Grippers bolt to a robot's wrist through this piece, to ISO 9409-1-63-4-M6, with up to 300 N at the face and 107 Nm in a sudden stop. From the wrist collar's end face at 0, the collar is 96 mm outside, bored 85 mm to a flat floor 12.15 deep, which is open inside 70.5 mm round a 50 mm hub whose screw heads reach 0, and has a 3 mm dowel notch open to the end and twelve evenly spaced holes for M3 × 10 button screws, the first 15° from the notch, leaning 30° from radial toward that end and crossing the bore at 7.3. It also houses a 69 mm circuit board with three M3 holes at 30.5 radius (80°, 180°, 280°) and pins below it within a 52 mm circle, a tool socket with an M10 × 0.75 thread and a 17.5 mm spanner, and two push buttons with 1/4-40 threads and a 12 mm spanner. Keep it within 110 mm across and 50 long outside the collar, sealed to IP65; 600 a year.

Nearly every surface is round and must run true, so I turn it from 6061-T6, mill the side features and anodise it.

The spigot is 84.97 mm and 12 long, 0.15 short of the floor, so the shoulder bears first. An O-ring in its tip seals behind the twelve blind M3 threads, which start on a groove flank square to them. The stop lifts the flange at the worst screw with about 4 × 107 / (12 × 0.0905) = 394 N along the axis. Leaning 30° from radial, a screw gives only half its pull that way, so it must pull 788 N; tightened to 1.2 N m it pulls about 2300 N, and the shoulder stays shut.

The body is 99 mm across and puts the tool face 42.5 mm from the collar. The face has an 80 mm boss, a 40 mm recess, four M6 threads and a 6 mm dowel hole. Inside, the board lies on a ledge round a 52 mm well for its pins. The metal there is 14 mm thick, so the M6 holes end 1.5 mm short of the cavity.

The 14.5 mm side wall lets the socket sink 5 mm into a 19 mm counterbore, and both buttons 2 mm into one oblong recess 13 wide, with room for their spanners.

CAD program (build123d, mm):

```python
"""Tool flange, in the frame of joint 6, the wrist's last. The collar's end face, the brief's 0, lies at z = -78; the tool face looks to -z, at -120.5."""

import math
from types import SimpleNamespace
from typing import NamedTuple
from build123d import *

SLIP = 0.03  # off the diameter of a fit H7/g6, which is finished to gauge: the couplings' spigots and the encoder's seats
LEAD = 0.5  # lead-in chamfer
GAP = 0.5  # between a housing and what turns in front of it
SQUEEZE = 0.25  # of a cap gasket's height; it is of 30 Shore A
GLANDS = {1: (0.75, 1.5), 1.5: (1.15, 2), 2: (1.35, 3)}  # depth and width of an O-ring's groove in a face, by its cord
PCB = 1.6
PITCH = {2: 0.4, 2.5: 0.45, 3: 0.5, 4: 0.7, 5: 0.8, 6: 1, 6.35: 0.635, 10: 0.75}  # the last two: the buttons' 1/4-40 UNS and the socket's fine thread
BUTTON_HEAD = 1.9  # ISO 7380, in diameters
LEAN = 30  # of a coupling's screws, from radial toward the shoulder
FACET, HEAD_PLAY = 0.15, 0.4  # the flat under each of their heads: its depth in the collar's cone, and its room round the head
FLANK_RIM = 0.1  # the flank on which their threads start runs so far past each hole
TIP_GAP = 0.15  # between a spigot's tip and the socket's floor, so that the shoulder bears; the O-ring there is squeezed by a quarter


class Coupling(SimpleNamespace):
    """A spigot in a collar, held by a ring of leaning screws under a band. Their heads bear on flats and their shanks have 0.2 of room or more,
    so half of each screw's pull draws the collar onto the shoulder, wherever the holes fall: 1150 N a screw
    (at 1.2 N m), against 400 N in the hardest stop. Friction carries twice the hardest torque.
    The threads start on the flank of a groove round the spigot, which is square to them, so that no drill walks.
    They are blind, and the O-ring lies in the spigot's tip, behind every hole. A dowel in an open notch clocks the collar and leaves it free to draw.
    The shoulder lies at z = -ring, and the spigot points to +z."""

    def __init__(c, **sizes):
        super().__init__(**sizes)
        sin, cos = math.sin(math.radians(LEAN)), math.cos(math.radians(LEAN))
        c.collar = c.d - 2 * c.band_t
        c.socket = c.length + TIP_GAP
        c.cone = (c.collar - c.waist) / 2 * cos / sin
        c.head_r = BUTTON_HEAD * c.m / 2
        c.seat = Location(Plane((c.collar / 2 - c.head_r * sin, 0, c.head_r * cos - FACET / sin), (-sin, 0, cos), (cos, 0, sin)))
        c.flat_r, _, c.flat_z = (c.seat * Pos(c.head_r + HEAD_PLAY, 0, 0)).position  # the deep edge of a flat
        c.grip = (c.seat.position.X - c.spigot / 2) / cos
        c.flank = c.m / 2 + FLANK_RIM  # half of its width
        c.mouth = c.grip + (SLIP / 2 + c.flank * sin) / cos  # from a screw's head to the flank
        c.angles = [(k + 0.5) * 360 / c.count for k in range(c.count)]
        c.dowel_r = c.spigot / 2 - 1.5 * c.dowel[0]
        c.dowel_z = -c.ring / 2 - 1  # between shoulder and groove
        c.notch = (c.ring + c.dowel[0]) / 2 + GAP
        c.o_ring = (c.spigot - 9, 2)
        c.throat = c.spigot - 12  # a link's bore behind the socket's floor


SMALL_PORT = Coupling(name="Small", d=101, ring=7.5, band_t=2.5, spigot=85, length=4.5, bore=70, groove=1, waist=90, m=3, count=12, screw=10, dowel=(3, 8))


class SnapRing(NamedTuple):
    """Of one width all round and without lugs (types SB and SW), so that it touches one ring of a thin bearing only. Diameters of its groove and its free edge."""
    groove: float
    edge: float
    t: float


class Kit(SimpleNamespace):
    """What joints share round the motor shaft: bearings, seals, cable tube, brake, encoder and drive board."""

    def __init__(k, **sizes):
        super().__init__(**sizes)
        k.brake_z = k.plate_z + k.plate_t
        k.track_z = k.brake_z + k.brake_h + GAP
        k.shaft_end = k.track_z + k.hub_h
        k.track_top = k.shaft_end + GAP + TRACK_T
        k.reader_z = k.track_top + GAP + SENSOR[2]
        k.deck_z = k.reader_z + PCB  # the underside of the drive mount's deck
        k.steady_z = k.track_top + k.hub_h + GAP  # the cable tube's bearing
        k.tube_end = k.steady_z + STEADY_W + GAP
        k.deck_top = k.tube_end + GAP
        k.board_z = k.deck_top + PAD_GAP
        k.mount_z = k.brake_z - MOUNT_PILOT
        k.mount_bore = k.brake_d + 4  # a cable tie passes between brake and leg
        k.tube_bore = k.tube - 2 * k.tube_wall


BEARING_W = 7
SEAL_W = 4
SPRING_H = 1.5
LIP = 1
LID_PILOT = 1.5
TRACK_T = 2
SENSOR = (4, 4, 1)
STEADY_W = 4
MOUNT_PILOT = 1
PAD_GAP = 3
WRIST = Kit(  # joints 4 to 6
    name="Wrist", bearing="6805", journal=25, bearing_d=37, land=28, land_lead=26.2, seal_d=35, shaft_bore=17, rotor_seat=24,
    brake_seat=23, flats=21, track_seat=20, track_d=46, track_g=(46, 16), hub_h=3.5, set_screw=(2, 3), wave_pcd=33, wave_m=2.5, hub=50, lid_pcd=43.5, lid_m=2.5,
    bore_ring=SnapRing(38.2, 33.6, 1.5), shaft_ring=SnapRing(24.2, 27.7, 1.2), tube=15, tube_wall=1, steady="6702", steady_d=21,
    plate_z=6.5, plate_t=5.5, brake_d=58, brake_h=13, brake_pcd=52, brake_m=2.5, brake_screw=16, brake_w=6, brake_g=(170, 7, 20),
    m=3, plate_screw=10, leg=8, leg_screw=(2.5, 30), post_r=33.5, pad=((-7, 17), (18, 12)), board_d=76, cable_y=15, lead_angle=30, notch=10, bundle=4.2,
    slot=13, can_in=(0.5, -13), can_out=(25, -4.7))


class Joint(SimpleNamespace):
    """One size of joint. z runs along its axis toward the cap, from the axis of the side port, which points to +x."""

    def __init__(j, **sizes):
        super().__init__(**sizes)
        k = j.kit
        j.front = j.face + j.band  # the housing's mouth
        j.rim = j.port.waist
        j.gear_z = j.face + j.well + j.web  # the gear's output face
        j.gear_back = j.gear_z + j.gear_w
        j.race_z = j.gear_back - j.m - j.race_w
        j.wave_z = j.gear_z + k.wave_m + 1
        j.seat = j.gear_back + j.flange_t  # the shoulder ring in the housing
        j.front_bearing = j.gear_z - LIP - SEAL_W - GAP - BEARING_W
        j.hub_z = j.front_bearing - SPRING_H - LID_PILOT
        j.rear_bearing = j.seat - 1.5 - k.bore_ring.t - BEARING_W
        j.stack_z = j.seat + 1 + j.winding
        j.rim_seal = (j.mouth - j.rim) / 2  # the lip seal in the mouth is as wide as it is high
        j.gasket_gap = j.gasket * (1 - SQUEEZE)
        j.port_place = Location(Plane((j.port_x, 0, 0), (0, 0, 1), (1, 0, 0)))


SMALL = Joint(
    name="Small", kit=WRIST, port=SMALL_PORT, belly=103, crown=101, top=68.5, face=-70.5, band=8, port_x=68, blend=7,
    seam=(24, 32, 52), cap_r=43.5, cap_m=2.5, cap_edge=4, dish=78,
    wall=4, cap_wall=2.6, gasket=2.4, boss=9, mouth=96, bore=92, ring_t=8, well=8.5, web=5, flange_t=5, sleeve=76,
    size=20, ratio=101, gear_d=90, gear_pcd=84, m=3, gear_screw=30, gear_w=28, race_w=16, spline_d=70, out_pcd=62,
    out_screw=10, flex_d=49, cam_d=38, wave_w=8, wave_screw=12, roller=4, gear_g=(270, 290, 70, 11, 8, 35, 40),
    stator=64, stack=18, winding=5, air_d=39, motor_nm=0.75, motor_w=290, amps=6, motor_g=(180, 100, 95),
    spline_ring=(54, 1), brim_ring=(76, 1), brake="Wrist", brake_nm=1, rated=60, peak=107, speed=220)
TOOL_FACE, TOOL_D, TOOL_EDGE = -120.5, 99, 3  # in the frame of joint 6
TOOL_BOSS, TOOL_STEP, TOOL_PCD, TOOL_RECESS, TOOL_M = 80, 6, 63, 40, 6  # ISO 9409-1-63-4-M6
TOOL_FLOOR = -106.5
TOOL_WELL = 52
TOOL_BOARD_R = 30.5
TOOL_BOARD_ANGLES = (180, 80, 280)  # the wires' anchor and two screws
SOCKET_Z, SOCKET_M, SOCKET_H = -95, 10, 5  # M8 tool socket, IEC 61076-2-104; it lies flush
SOCKET_WELL = 19
KEY_Z = (-100, -89)
KEY_ANGLE = -40
KEY_M = 6.35
KEY_WELL = 13


def corners(profile):
    """(radius, z) round a turned section that is given as (diameter, z) or (diameter, z, chamfer)."""
    profile = [p for p, following in zip(profile, [*profile[1:], profile[0]]) if p[:2] != following[:2]]  # a step of no height is no corner
    points, out = [Vector(p[0] / 2, p[1]) for p in profile], []
    for n, (point, given) in enumerate(zip(points, profile)):
        beside = (points[n - 1], points[(n + 1) % len(points)])
        out += [point + (other - point).normalized() * given[2] for other in beside] if len(given) > 2 else [point]
    return [(p.X, p.Y) for p in out]


def section(profile):
    with BuildSketch(Plane.XZ) as half:
        with BuildLine():
            Polyline(*corners(profile), close=True)
        make_face()
    return half.sketch


def polar(r, angle, z=0):
    return Vector(r * math.cos(math.radians(angle)), r * math.sin(math.radians(angle)), z)


def spaced(count, start=0):
    return [start + n * 360 / count for n in range(count)]


def axial(r, z, angles, way=1):
    """Places on a circle, in a face that looks along z (way = 1) or against it."""
    return [Location(Plane(polar(r, a, z), (1, 0, 0), (0, 0, way))) for a in angles]


def radial(r, z, angles, at=Location()):
    return [at * Location(Plane(polar(r, a, z), (0, 0, 1), polar(1, a))) for a in angles]


class Holes(NamedTuple):
    """Like holes; each place looks out of the face. kind: drill, ream, tap, blind tap, blind ream, step, step ream or counterbore."""
    name: str
    kind: str
    d: float
    depth: float
    places: list
    under: float = 2  # pitches drilled past a tap

    @property
    def core(self):
        return round(20 * (self.d - PITCH[self.d])) / 20 if "tap" in self.kind else self.d - 0.2 if "ream" in self.kind else self.d

    @property
    def drilled(self):
        return self.depth + (self.under * PITCH[self.d] if "tap" in self.kind else 1)


def drill(*sets):
    for holes in sets:
        outline = [(0, 0), (holes.d, 0), (holes.d, -holes.depth), (0, -holes.depth)]
        if "blind" in holes.kind:
            outline[3:] = [(holes.core, -holes.depth), (holes.core, -holes.drilled), (0, -holes.drilled - 0.3 * holes.core)]
        if "step" in holes.kind:
            outline[3] = (0, -holes.depth - 0.3 * holes.core)
        tool = turned([(0, 0.2), (holes.d, 0.2)] + outline[2:])
        with Locations(*holes.places):
            add(tool, mode=Mode.SUBTRACT)


def turned(profile, *holes):
    with BuildPart() as piece:
        revolve(section(profile), Axis.Z)
        drill(*holes)
    return piece.part


def gland(o_ring, z, way=1):
    """The groove for an O-ring (bore, cord), from the outside inward, in a face that looks along z (way = 1) or against it."""
    depth, width = GLANDS[o_ring[1]]
    outer, inner = sum(o_ring) + width, sum(o_ring) - width
    return [(outer, z), (outer, z - way * depth), (inner, z - way * depth), (inner, z)]


def screw_groove(c):
    """Up the flank that is square to the screws, along the root, and out again."""
    foot, root = ((c.seat * Pos(side * c.flank, 0, -c.mouth)).position for side in (-1, 1))
    return [(c.spigot - SLIP, foot.Z), (2 * root.X, root.Z), (2 * root.X, root.Z + c.groove), (c.spigot - SLIP, root.Z + c.groove)]


def spigot_outline(c):
    """From the shoulder over the spigot into its bore."""
    return [(c.spigot - SLIP, -c.ring), *screw_groove(c), (c.spigot - SLIP, c.length, LEAD), *gland(c.o_ring, c.length), (c.bore, c.length, LEAD)]


def screw_seats(c, at=Location(), down=0):
    """Under the heads of a coupling's screws, or so far down their shanks."""
    return [at * Rot(0, 0, a) * c.seat * Pos(0, 0, -down) for a in c.angles]


def spigot_holes(c, at):
    return [Holes("coupling screws", "blind tap", c.m, c.screw - c.mouth + 1.5 * PITCH[c.m], screw_seats(c, at, c.mouth), 1.6),
            Holes("coupling dowel", "step ream", c.dowel[0], c.spigot / 2 - c.dowel_r, radial(c.spigot / 2, c.dowel_z, [0], at))]


def tool_flange_profile():
    c, z = SMALL_PORT, SMALL.face
    return [(0, TOOL_FACE + TOOL_STEP), (TOOL_RECESS, TOOL_FACE + TOOL_STEP), (TOOL_RECESS, TOOL_FACE, LEAD), (TOOL_BOSS - 0.02, TOOL_FACE, 1),
            (TOOL_BOSS - 0.02, TOOL_FACE + TOOL_STEP), (TOOL_D, TOOL_FACE + TOOL_STEP, TOOL_EDGE), (TOOL_D, z - c.ring, LEAD),
            *[(d, z + height, *edge) for d, height, *edge in spigot_outline(c)], (c.bore, TOOL_FLOOR), (TOOL_WELL, TOOL_FLOOR),
            (TOOL_WELL, TOOL_FLOOR - 4), (0, TOOL_FLOOR - 4)]


def socket_place(sunk=0):
    return radial(TOOL_D / 2 - sunk, SOCKET_Z, [0])


def key_places(sunk=0):
    return [radial(TOOL_D / 2 - sunk, z, [KEY_ANGLE])[0] for z in KEY_Z]


KEY_SUNK = 2  # the buttons seat on the floor of their recess; they and the socket go in with thread sealant
TOOL_WALL = (TOOL_D - SMALL_PORT.bore) / 2


def tool_flange_holes():
    return [Holes("tool screws", "blind tap", TOOL_M, 9, axial(TOOL_PCD / 2, TOOL_FACE, spaced(4, 45), -1)),
            Holes("tool dowel", "blind ream", TOOL_M, 7, axial(TOOL_PCD / 2, TOOL_FACE, [0], -1)),
            Holes("board screws", "blind tap", 3, 6, axial(TOOL_BOARD_R, TOOL_FLOOR, TOOL_BOARD_ANGLES)),
            Holes("socket seat", "counterbore", SOCKET_WELL, SOCKET_H, socket_place()),
            Holes("socket", "tap", SOCKET_M, TOOL_WALL + 1, socket_place()),
            Holes("buttons", "tap", KEY_M, TOOL_WALL + 1, key_places()),
            *spigot_holes(SMALL_PORT, Pos(0, 0, SMALL.face))]


with BuildPart() as flange:
    revolve(section(tool_flange_profile()), Axis.Z)
    with BuildSketch(Plane(radial(TOOL_D / 2, sum(KEY_Z) / 2, [KEY_ANGLE])[0])):
        SlotCenterToCenter(KEY_Z[1] - KEY_Z[0], KEY_WELL)
    extrude(amount=-KEY_SUNK, mode=Mode.SUBTRACT)
    drill(*tool_flange_holes())

result = flange.part
```
